Beside the high-voltage points of an ionizing bar we need an earthed electrode, bare to the air along the bar's side. It meets ozone and a monthly alcohol wipe, and carries only microamperes.

Datum: the outer face of the steel earth plate at the inlet end, the groove's centreline and the groove's floor.

- Groove in the PVC housing: 7.8 mm wide, 0.9 mm high, under lips that leave 6 mm open. It is entered from the inlet end. The far cap is 582 mm away.
- Earth plate: notched 8 mm wide at the groove, down to 0.4 mm below the groove's floor. The electrode must be clamped on its outer face by an M2.5 screw with a 5.5 mm toothed washer, 12.5 mm to the left (seen from outside the inlet end, groove on top) and 3.8 mm below the floor.
- Two 2.2 mm cap screws pass 5.5 mm either side of the centreline, 2.4 mm below the floor.

Range 0 to 40 °C, assembled at 20 °C. Quantity: 3,000 a year.

Ozone and wiping call for a bare metal that doesn't rust, so this is 0.5 mm stainless 304, laser-cut and bent once. The inside bend radius is 0.5 mm, one thickness.

The long leg is 7.4 mm wide. It has 0.2 mm of play each side in the groove, and the lips hold it in while 6 mm stays exposed.

The short leg turns down over the earth plate as a lug. It widens to take both cap screws in 2.8 mm holes and ends in an eye, also 2.8 mm, for the M2.5 screw. The eye is 5.5 mm wide, so the toothed washer bears fully on metal and there is no plastic in the clamped joint.

That end is fixed; the other floats. PVC shrinks more than steel in the cold: (70 - 17) x 10⁻⁶ x 580 x 20 = 0.6 mm. The strip runs 580.8 mm from the plate's face and leaves 1.2 mm.

The part in OpenSCAD (millimetres):

```openscad
// Ground strip. A screw and toothed washer clamp the lug at x = 0 on the earth plate, with no plastic between.
// z = 0 is the strip's underside, 0.2 mm above the groove's floor.

$fn = 96;

LENGTH = 600;
CAP_DEPTH = 9;
SCREW_HOLE = 2.8;
SEAT_X = LENGTH / 2 - CAP_DEPTH;
DUCT_Y = 9;
DUCT_SCREWS = [for (dy = [-5.5, 5.5], z = [-12, 12]) [DUCT_Y + dy, z]];
END_GAP = 1.2;
STRIP_L = 2 * SEAT_X - END_GAP;
STRIP_W = 7.4;
STRIP_T = 0.5;
STRIP_Z = 14.6;
STRIP_BEND = 0.5;
LUG_W = 16;
LUG_H = 5;
STANDOFFS = [for (p = [[47, 8.5], [21.5, 10.6]], side = [-1, 1]) [p[0], side * p[1]]];
LOCK_D = 5.5;

hand = 1;

// A rectangle given by its four sides.
module span(u0, u1, v0, v1, radius = 0) {
    offset(r = radius) offset(delta = -radius)
        translate([u0, v0]) square([u1 - u0, v1 - v0]);
}

// Two cap screws pass through it; its eye takes the M2.5 screw.
module lug_outline(hand) {
    holes = [for (p = concat([STANDOFFS[len(STANDOFFS) - 1]], DUCT_SCREWS))
        if (p[1] > 0) [hand * (p[0] - DUCT_Y), p[1] - STRIP_Z]];
    u = holes[0][0];
    v = holes[0][1];
    a = -hand * LUG_W / 2;
    b = u + hand;
    difference() {
        union() {
            span(min(a, b), max(a, b), -LUG_H, -STRIP_BEND, 1);
            span(u - LOCK_D / 2, u + LOCK_D / 2, v - LOCK_D / 2, -STRIP_BEND, 2);
        }
        for (p = holes) translate(p) circle(d = SCREW_HOLE);
    }
}

// Points of the bend, from angle a0 to a1 about its centre.
function bend(r, a0, a1, steps = 24) =
    [for (i = [0 : steps])
        let (a = a0 + (a1 - a0) * i / steps)
        [STRIP_BEND + r * cos(a), -STRIP_BEND + r * sin(a)]];

module side() {
    polygon(concat(
        [[STRIP_L, 0], [STRIP_L, STRIP_T]],
        bend(STRIP_BEND + STRIP_T, 90, 180),
        [[-STRIP_T, -LUG_H], [0, -LUG_H]],
        bend(STRIP_BEND, 180, 90)
    ));
}

union() {
    rotate([90, 0, 0])
        linear_extrude(height = STRIP_W, center = true) side();
    translate([-STRIP_T, 0, 0]) rotate([90, 0, 90])
        linear_extrude(height = STRIP_T) lug_outline(hand);
}
```
